Front half of the dark sleeve over a robot's left upper arm. x runs outward from the figure's middle, y backward from the arm's axis, z from the floor.

- Arm tube, 25 in diameter, upright at x 147; it bends forward at z 983.5 with a radius of 50 and must come out here. Two 12 mm posts welded on its forward part stand up to z 1,016.
- Shoulder beam, 40 square, at z 1,165, entering from the chest at x 121; the tray's 3 mm lead runs under it at z 1,139.5, then down the sleeve and out above the arm tube at the elbow.
- M4 spacers with 8 mm studs end at y −22.5 (x 147, z 1,080) and y −35 (x 139, z 1,169); screws pull from behind.
- Rear half at y 0, with a 2 mm lip.
- A shoulder cap outside, with two 8 mm pegs pointing inward at y 0, z 1,122 and 1,194, which are glued into the closed sleeve. Its inside is at x 194 at z 1,148.

It is a cover only: knocks and cleaning. 500 a year, no screws visible in front.

I mould this half in black ABS, 3 mm thick, drawn forward from the seam with 1° of draft.

The elbow decides the lower end. The tube leaves through a rounded opening, which its draft narrows to about 28.3 wide and 53 high at the skin. That is 1.7 mm clear on each side of the tube and about 5 above the posts, so the shell can be put on from the front after the frame is welded. At the armpit the shell ends in a flat wall beside the chest, notched for half the beam, with a shallower notch below it for the lead. The lead is laid into that notch as the halves close; only its plug has to be passed out through the elbow opening, above the tube, while this half is put on.

Two insert bosses, about 11 and 14 mm tall, reach back to the spacers. Their walls, 1.8 mm at the face and about 2 at the root, are thin enough against the 3 mm skin to keep sink marks faint; the side gussets steady them. The cap's pegs lie exactly on the seam, so each half carries half of an 8.2 hole and the closed sleeve surrounds the pegs. A rebate along the rim takes the other half's lip.

The model, in FreeCAD:

```python
"""Left upper arm front."""

import math
import FreeCAD as App
import Part
from FreeCAD import Vector

WALL, DRAFT = 3, 1
SEAM = 0.3  # each shell stands back so far from the line that it shares with the next
BOND = 0.1  # glue line
PAST = 3  # a half shell's widest line lies so far behind its parting, which gives the rim its draft
REACH = 150  # deeper than any half shell of the figure
INSERT_D, INSERT_L, BOSS_D = 5, 8, 8.6  # M4 heat-set insert, measured under its knurl, and its boss, whose wall is 0.6 of the skin's
BOSS_DRAFT, BOSS_RIB = 0.6, (1.1, 2, 30)  # gussets of a boss: thickness at their tip, and where they begin and end under its face
LIP_H, REBATE = 2, 1.5  # half-lap seams: the rear half's lip stands in a rebate that begins so far under the front half's skin
OVER = -LIP_H - 0.5  # rooms and openings begin so far before the parting, and pass the lip
BOX = 40
BEAM_Z = 1165
ARM_X = 147
ARM_Z = 983.5
ARM_D = 25
ARM_LEAD_Z, ARM_LEAD_WAY = 1139.5, (9, 4)  # the tray's lead is laid under the beam, in a notch of each half shell
UPPER_ARM = ((942.5, 143, 151, 4, 4, 2.2), (944, 137, 157, 10, 10, 2.2), (952, 126, 168, 23, 24, 2.2), (975, 119, 175, 33, 36, 2.2), (1030, 120, 174, 33, 35, 2.2), (1090, 117, 176, 37, 38, 2.2), (1112, 104, 181, 44, 44, 2.2), (1132, 82, 187, 51, 51, 2.3), (1156, 68, 189, 54, 54, 2.4), (1186, 70, 180, 49, 49, 2.4), (1208, 84, 161, 36, 36, 2.3), (1222, 100, 145, 22, 22, 2.2), (1229, 112, 131, 9, 9, 2.2))
ARMPIT_X = 121
PEG_Z, PEG_D = (1122, 1194), 8  # pegs of the shoulder caps
UPPER_ARM_BOLTS = ((ARM_X, 1080, ARM_D / 2, 10), (ARM_X - 8, BEAM_Z + 4, BOX / 2, 15))


def faired(rows):
    """Rows a quarter of a millimetre apart, on curves through the given ones that never overshoot them."""
    lengths = [math.hypot(b[0] - a[0], max(abs(v - u) for u, v in zip(a[1:], b[1:]))) for a, b in zip(rows, rows[1:])]
    rates = [[(v - u) / h for u, v in zip(a, b)] for a, b, h in zip(rows, rows[1:], lengths)]
    slopes = [rates[0], *([2 * p * q / (p + q) if p * q > 0 else 0 for p, q in zip(a, b)] for a, b in zip(rates, rates[1:])), rates[-1]]
    fine = []
    for k, h in enumerate(lengths):
        count = math.ceil(4 * h)
        for t in (i / count for i in range(count)):
            fine.append([(1 + 2 * t) * (1 - t) ** 2 * a + t * (1 - t) ** 2 * h * p + t * t * (3 - 2 * t) * b + t * t * (t - 1) * h * q for a, b, p, q in zip(rows[k], rows[k + 1], slopes[k], slopes[k + 1])])
    return [*fine, list(rows[-1])]


def sections(rows, inset=0):
    """Rows at even steps along the surface that lies inset under the one through the given rows."""
    fine = faired(rows)
    if inset:
        low, high, inner = rows[0][0] + inset, rows[-1][0] - inset, []
        for z in (low, *(r[0] for r in fine[::2] if low < r[0] < high), high):
            window = [r for r in fine if z - inset - 1e-6 < r[0] <= z + inset + 1e-6]
            near = [(r, math.sqrt(max(inset**2 - (r[0] - z) ** 2, 0))) for r in window]
            inner.append([z, max(r[1] + d for r, d in near), *(min(r[i] - d for r, d in near) for i in range(2, len(rows[0]) - 1)), max(near, key=lambda n: n[1])[0][-1]])
        fine = inner
    run = [0]
    for a, b in zip(fine, fine[1:]):
        run.append(run[-1] + math.hypot(b[0] - a[0], max(abs(v - u) for u, v in zip(a[1:], b[1:]))))
    count = min(max(round(run[-1] / 14), 8), 22)
    return [fine[min(sum(r <= run[-1] * k / count - 1e-6 for r in run), len(fine) - 1)] for k in range(count + 1)]


def arch(half, depth, full, lean=0):
    """The six poles of half an oval."""
    rise, shoulder = 0.63 + 0.37 * (full - 2), 0.52 + 0.45 * (full - 2)
    poles = [(half, 0), (half - rise * depth * math.tan(math.radians(lean)), rise * depth), (shoulder * half, (1.6 - rise / 2) * depth)]
    return poles + [(-u, v) for u, v in poles[::-1]]


def skin(rows, inset=0):
    """The front half of a body, lofted upward through its rows."""
    wires = []
    for z, x0, x1, front, back, full in sections(rows, inset):
        poles = [Vector((x0 + x1) / 2 + u, PAST - v, z) for u, v in arch((x1 - x0) / 2, front + PAST, full, DRAFT)]
        curve = Part.BezierCurve()
        curve.setPoles(poles)
        wires.append(Part.Wire([curve.toShape(), Part.LineSegment(poles[-1], poles[0]).toShape()]))
    return Part.makeLoft(wires, True, False, False, 8)


def oblong(width, height, z=0, x=0):
    return ((x - width / 2, z - height / 2), (x + width / 2, z - height / 2), (x + width / 2, z + height / 2), (x - width / 2, z + height / 2))


def taper(length, angle=DRAFT):
    return length * math.tan(math.radians(angle))


def profile(outline, y, inset=0, radius=0):
    """A counterclockwise (x, z) outline at y, its corners rounded first and then the whole set inward."""
    corners = []
    for before, corner, after in zip(outline[-1:] + outline[:-1], outline, outline[1:] + outline[:1]):
        # outward normals of the two sides that meet here
        a = Vector(corner[1] - before[1], 0, before[0] - corner[0]).normalize()
        b = Vector(after[1] - corner[1], 0, corner[0] - after[0]).normalize()
        miter = (a + b) * (1 / (1 + a.dot(b)))
        point = Vector(corner[0], y, corner[1])
        if radius:
            bend = math.copysign(radius, a.x * b.z - a.z * b.x)  # negative in a hollow corner
            centre = point - miter * bend
            corners.append([centre + n * (bend - inset) for n in (a, (a + b).normalize(), b)])
        else:
            corners.append([point - miter * inset])
    edges = []
    for here, following in zip(corners, corners[1:] + corners[:1]):
        if radius:
            edges.append(Part.Arc(*here).toShape())
        edges.append(Part.LineSegment(here[-1], following[0]).toShape())
    return Part.Wire(edges)


def drafted(outline, inset=0, start=0, end=REACH, radius=10, draft=DRAFT):
    """An (x, z) outline with rounded corners, drawn out from the parting with draft."""
    return Part.makeLoft([profile(outline, -start, inset, radius), profile(outline, -end, inset + taper(end - start, draft), radius)], True, True)


def insert_boss(x, z, y):
    """A boss for a heat-set insert, cored down to the wall; a gusset on each side steadies it."""
    thick, tip, root = BOSS_RIB
    base, way = Vector(x, -y, z), Vector(0, -1, 0)
    rib = Part.makeLoft([profile(oblong(BOSS_D - 1 + h - tip, thick + 2 * taper(h - tip, BOSS_DRAFT), z, x), -y - h) for h in (tip, root)], True, True)
    boss = Part.makeCone(BOSS_D / 2, BOSS_D / 2 + taper(REACH, BOSS_DRAFT), REACH, base, way)
    bore = Part.makeCone(*(INSERT_D / 2 - taper(h - INSERT_L / 2, BOSS_DRAFT) for h in (0, REACH)), REACH, base, way)
    return boss.fuse(rib).cut(bore)


def notch(width, z0, z1, depth, x=0):
    return drafted(oblong(width, z1 - z0, (z0 + z1) / 2, x), 0, OVER, depth, 0)


def make_left_upper_arm_front():
    outline = ((90, 920), (220, 920), (220, 1250), (ARMPIT_X, 1250), (ARMPIT_X, 1107), (90, 1078))
    ways = [notch(30, BEAM_Z - BOX / 2 - 0.7, BEAM_Z + BOX / 2 + 0.7, BOX / 2 + SEAM, ARMPIT_X), notch(30, ARM_LEAD_Z - ARM_LEAD_WAY[0] / 2, BEAM_Z, ARM_LEAD_WAY[1], ARMPIT_X)]
    ways += [Part.makeCylinder(PEG_D / 2 + BOND, 40, Vector(160, 0, z), Vector(1, 0, 0)) for z in PEG_Z]
    # the arm tube leaves at the elbow
    ways.append(drafted(oblong(ARM_D + 4, 54, ARM_Z + 11, ARM_X), 0, 10, 45, 10))

    outside = skin(UPPER_ARM).common(drafted(outline, SEAM, radius=6))
    room = skin(UPPER_ARM, WALL).common(drafted(outline, SEAM + WALL, OVER, radius=6))
    rebate = skin(UPPER_ARM, REBATE).common(drafted(outline, SEAM + REBATE, -1, LIP_H + SEAM, 6))
    room = room.multiFuse([rebate, *ways])
    for x, z, y, spacer in UPPER_ARM_BOLTS:
        room = room.cut(insert_boss(x, z, y + spacer))
    return outside.cut(room).removeSplitter()


result = make_left_upper_arm_front()
Part.show(result)
```
